- Floor of a drone's slide-in battery pack; it carries the cell and the power socket.
- Datum: drone's centre at ground level; y aft, z up; mm.
- Slides on runners at x ±7.5, tops at z 25.15.
- Upper half: joins at z 26.05; outside 19.8 wide from y -23, walls 0.9, widening at y 31.1 into a tail cap that follows the drone's outline to y 37.5.
- Cell: 17 x 45 x 7, centre y 8, stuck down.
- Socket: 6.4 wide, front face y -23; its flange, 8.4 wide and 1.1 thick, has its rear face at y -20.85.
- Pushing the pack home puts 30 N on the socket's front face.
- The upper half's thumb latch hinges at y 14. At y 34.9 its underside rests at z 39 and must not sink below z 37.2.
- 200,000 a year.

Most of this piece is a 0.9 mm floor in moulded ABS. What stands on it does the work.

Two ribs behind the socket's flange take the 30 N push. Each is 1.2 mm thick and 2.6 mm long, so 15 N, even at its tip 2.5 mm up, gives 15 x 2.5 / 1.35 = 28 MPa at its root, under ABS's yield of about 40 MPa. A 0.05 mm gap to the flange leaves room for glue.

A post 5 mm wide rises to z 37.2 under the thumb tab and ends the latch's swing before its root is overbent. A small rib braces the post from the front.

For joining, two ribs at the front fit inside the upper half's side walls with 0.12 mm of play. They are 5.5 mm long and start just behind the 1 mm radius inside the upper half's front corners. If they reached 0.5 mm further forward, their front outer corners would clear that radius by only 0.02 mm, and the scatter of two mouldings would make them bind there. Two tapered pins at (±7.1, 33) place the tail. Both ends are then held in line while the halves are welded. The joint is flat, so the cell and socket drop in from above first. The weld is ultrasonic and needs an energy director, since two flat faces would melt unevenly and hold poorly. The upper half's designer is asked to add it before the moulds are cut: a pointed ridge 0.3 mm high and 0.6 mm wide at its foot, along the middle of that half's 0.9 mm rim. This half stays flat under it. When the ridge touches down, the ribs and pins, 1.5 mm high, already reach 1.2 mm into the upper half.

CAD program (FreeCAD, mm):

```python
"""Battery base."""

import math
import FreeCAD as App
import Part
from FreeCAD import Vector

WALL = 1.1
RIB = 1.0
RIB_DRAFT = 0.6
PLAY = 0.15  # between two mouldings, or round a bought part
TAPE = 0.05  # a glue line
BAND_TOP = 22.5
DECK = 25
BAND = (14.3, 37.6, 37.6, 16.5)
CANOPY = [(BAND_TOP, *BAND), (27, 14.2, 37.2, 37.5, 16.4), (31, 14.0, 36.5, 37.3, 16.2), (35, 13.5, 35.4, 36.9, 16), (39, 12.5, 33.5, 35.5, 16.2)]
TAIL_SEAM = 30.8
CATCH_Z = 40.3
CASE_WALL, CASE_W, CASE_FRONT, CASE_LOW = 0.9, 19.8, -23, DECK + PLAY
CASE_SEAM = CASE_LOW + CASE_WALL
CAP_PIN, CAP_PIN_D, LOCATOR_H = (7.1, 33), 1.6, 1.5
GRIP_RIBS = [(33, 21.2), (35.1, 17.6)]  # (y, across) of the ribs by which finger and thumb draw the pack
BAY_PLAY = 0.3
LATCH_SWING = 4.8
LATCH_ROOT = 14
LATCH_T = 2.5
LATCH_TIP_T = 1.2
LATCH_STOP_Y = 34.3
LATCH_STOP = (5, 1.2)
TAB_END = 35.4
POWER_SIZE = (6.4, 4.6, 4.4)


def slope(degrees):
    return math.tan(math.radians(degrees))


def post(x, y, root, tip, d, draft=RIB_DRAFT):
    """A round boss or pin along z, d across at its tip and thicker toward its root."""
    length = tip - root
    return Part.makeCone(d / 2 + length * slope(draft), d / 2, length, Vector(x, y, root))


def rib(x, y, root, tip, wide, long, draft=RIB_DRAFT):
    """A rib or block along z, wide x long at its tip and thicker toward its root."""
    grow = 2 * abs(tip - root) * slope(draft)
    wires = []
    for z, more in ((root, grow), (tip, 0)):
        a, b = (wide + more) / 2, (long + more) / 2
        wires.append(Part.makePolygon([Vector(x + i * a, y + j * b, z) for i, j in ((-1, -1), (1, -1), (1, 1), (-1, 1), (-1, -1))]))
    return Part.makeLoft(wires, True, True)


def plan(z, half, nose, tail, end):
    """The body's outline at one level: straight flanks between two half ellipses."""
    ends = []
    for way, reach in ((1, tail), (-1, nose)):
        y = way * (reach - end)
        ellipse = Part.Ellipse(Vector(0, y + way * end, z), Vector(-way * half, y, z), Vector(0, y, z))
        ends.append(Part.ArcOfEllipse(ellipse, -math.pi / 2, math.pi / 2).toShape())
    tail_y, nose_y = tail - end, end - nose
    left = Part.makeLine(Vector(-half, tail_y, z), Vector(-half, nose_y, z))
    right = Part.makeLine(Vector(half, nose_y, z), Vector(half, tail_y, z))
    return Part.Wire([ends[0], left, ends[1], right])


def rounded(centres, z, r):
    """An outline at one level, r outside the centres of its corners, which run anticlockwise."""
    points = [Vector(x, y, z) for x, y in centres]
    following = points[1:] + points[:1]
    ways = [(b - a).normalize() for a, b in zip(points, following)]
    edges = []
    for i, centre in enumerate(points):
        before, after = ways[i - 1], ways[i]
        out = Vector(after.y, -after.x, 0) * r
        start = centre + Vector(before.y, -before.x, 0) * r
        middle = centre + (before - after).normalize() * r
        edges.append(Part.Arc(start, middle, centre + out).toShape())
        edges.append(Part.makeLine(centre + out, following[i] + out))
    return Part.Wire(edges)


def drafted(centres, r):
    """A rounded slab from the pack's underside to the seam, narrowing upward."""
    inset = (CASE_SEAM - CASE_LOW) * slope(RIB_DRAFT)
    return Part.makeLoft([rounded(centres, CASE_LOW, r), rounded(centres, CASE_SEAM, r - inset)], True, True)


LATCH_TOP = CATCH_Z - 0.1
CAP_FRONT = TAIL_SEAM + BAY_PLAY


def pack():
    """The battery pack up to the case's seam: a flat case, and the cap that completes the tail."""
    # all that lies behind the seam between canopy and battery cap
    lean = (CASE_SEAM - CASE_LOW) * slope(RIB_DRAFT)
    profile = [(CAP_FRONT, CASE_LOW), (45, CASE_LOW), (45, CASE_SEAM), (CAP_FRONT + lean, CASE_SEAM), (CAP_FRONT, CASE_LOW)]
    tail = Part.Face(Part.makePolygon([Vector(-16, y, z) for y, z in profile])).extrude(Vector(32, 0, 0))
    dome = Part.makeLoft([plan(*level) for level in CANOPY], True, False, False, 8)
    cap = dome.common(tail)

    r = 1.9
    x, front, back = CASE_W / 2 - r, CASE_FRONT + r, CAP_FRONT + 1.45 - r
    case = drafted([(-x, front), (x, front), (x, back), (-x, back)], r)

    grips = []
    for y, across in GRIP_RIBS:
        r = (RIB + 0.1) / 2
        grips.append(drafted([(-across / 2 + r, y), (across / 2 - r, y)], r))
    return case.multiFuse([cap] + grips).removeSplitter()


def make_battery_base():
    top, reach = CASE_SEAM + LOCATOR_H, LATCH_STOP_Y + LATCH_STOP[1] / 2 - LATCH_ROOT
    stop = LATCH_TOP - LATCH_T + reach * ((LATCH_T - LATCH_TIP_T) / (TAB_END - LATCH_ROOT) - slope(LATCH_SWING))
    base = pack()  # flat, to meet the energy director on the case's rim
    # ribs and pins that place the case at both ends for welding, and ribs behind the socket's flange
    inner = CASE_W / 2 - CASE_WALL - PLAY
    parts = [rib(way * (inner - RIB / 2), CASE_FRONT + CASE_WALL + 3.85, CASE_SEAM, top, RIB, 5.5) for way in (1, -1)]  # they start behind the case's corner radius
    parts += [post(way * CAP_PIN[0], CAP_PIN[1], CASE_SEAM, top, CAP_PIN_D, 4) for way in (1, -1)]
    parts += [rib(way * (POWER_SIZE[0] / 2 + PLAY + 0.6), CASE_FRONT + CASE_WALL + PLAY + WALL + TAPE + 1.3, CASE_SEAM, CASE_SEAM + 2.5, 1.2, 2.6) for way in (1, -1)]
    # a post under the thumb tab ends the latch's swing
    parts += [rib(0, LATCH_STOP_Y, CASE_SEAM, stop, *LATCH_STOP), rib(0, LATCH_STOP_Y - 1, CASE_SEAM, stop - 1.5, RIB, 1.8)]
    return base.multiFuse(parts).removeSplitter()


result = make_battery_base()
Part.show(result)
```
